The needle head of a sample changer rides up and down in front of a fixed column, while its lift runs behind that column. This bracket joins the two around the column. Datum: the needle's axis, x to the front, and the head plate's top face.

- Lift: flat face at x = -72.5, 24 mm wide, with M4 threads at y = ±7, heights -9.5 and -63.5.
- Head plate: flanks 87 mm apart, M4 threads at x = -37, heights -4.5 and -20.5. Ahead of x = -32 the plate widens to 92 mm.
- Column: 84 mm wide, from x = -67.5 to -46, and open at the back. The tower's wall is at x = -74.
- Load: 30 N upward on the needle's axis and 14 N upward at x = 5.7.
- Nothing may touch over 100 mm of travel.
- 200 a year, in a laboratory.

The bracket must pass through a 6.5 mm slot between tower and column. Bent aluminium sheet of 3 mm does so, with 1.5 mm free behind and 2 mm in front. Two bends make a U, 87 mm inside, which clears the column by 1.5 mm on each side, and by about 1.2 mm at the bends, and takes the head plate between its cheeks.

The load bends it with 30 x 72.5 + 14 x 78.2 = 3,270 N mm. Over screw rows 54 mm apart that is 61 N. Half goes to each cheek through a strip about 36 mm high: 30.5 x 36 / (36 x 3² / 6) is about 20 MPa, far below the sheet's yield. Hence the full 73.5 mm height at the back.

In front the cheeks need only reach the head's screws, so their lower corners are cut away at a slope. The four side screws are countersunk flush. The part is laser-cut and black anodised.

The model, in CadQuery:

```python
"""Carriage; x from the needle's axis, z from the bench. With the lift up, the head plate's top face is at z = 439.5."""

import cadquery as cq

BOTH = (-1, 1)

CLEAR = {3: 3.4, 4: 4.5, 5: 5.5, 6: 6.6, 8: 8.2, 10: 10.2}
SUNK = {3: (5.6, 3.4), 4: (7.5, 4.8)}  # DIN 965: head, and the hole under it
LIFT_X = -261  # this and NEEDLE_X are from the axis of the changer's turntable; only their difference counts here
NEEDLE_X = -172
REACH = NEEDLE_X - LIFT_X
CARRIAGE_T, CARRIAGE_REAR, CARRIAGE_Z, CARRIAGE_CHIN = 3, 16.5 - REACH, 366, -46.5
CARRIAGE_SCREWS = [(s * 7, z) for z in (376, 430) for s in BOTH]  # y, z
HEAD_TOP = 439.5
HEEL_H = 26
HEEL_W = 87
SHOULDER_X = -32
HEAD_SIDE_HOLES = [(-37, z) for z in (-4.5, -20.5)]  # x, and z from the head plate's top face


side = HEEL_W / 2 + CARRIAGE_T
depth = SHOULDER_X - CARRIAGE_REAR
height = HEAD_TOP - CARRIAGE_Z

# Bent sheet, open to the front
inside = (
    cq.Workplane("XY", origin=(CARRIAGE_REAR + CARRIAGE_T, 0, CARRIAGE_Z))
    .box(depth - CARRIAGE_T, HEEL_W, height, centered=(False, True, False))
    .edges("|Z and <X")
    .fillet(CARRIAGE_T)
)
carriage = (
    cq.Workplane("XY", origin=(CARRIAGE_REAR, 0, CARRIAGE_Z))
    .box(depth, 2 * side, height, centered=(False, True, False))
    .edges("|Z and <X")
    .fillet(2 * CARRIAGE_T)
    .cut(inside)
)

# Slanted front of the cheeks
carriage = carriage.cut(
    cq.Workplane("XZ")
    .polyline([(CARRIAGE_CHIN, CARRIAGE_Z), (SHOULDER_X, CARRIAGE_Z), (SHOULDER_X, HEAD_TOP - HEEL_H)])
    .close()
    .extrude(side, both=True)
)

# Screws to the lift
carriage = carriage.cut(
    cq.Workplane("YZ", origin=(CARRIAGE_REAR, 0, 0))
    .pushPoints(CARRIAGE_SCREWS)
    .circle(CLEAR[4] / 2)
    .extrude(CARRIAGE_T)
)

# Countersunk screws through the cheeks
head, hole = SUNK[4]
for s in BOTH:
    cheek = cq.Plane(origin=(0, s * side, HEAD_TOP), xDir=(-s, 0, 0), normal=(0, s, 0))
    carriage = (
        carriage.copyWorkplane(cq.Workplane(cheek))
        .pushPoints([(-s * x, z) for x, z in HEAD_SIDE_HOLES])
        .cskHole(hole, head, 90, depth=CARRIAGE_T)
    )

result = carriage
```
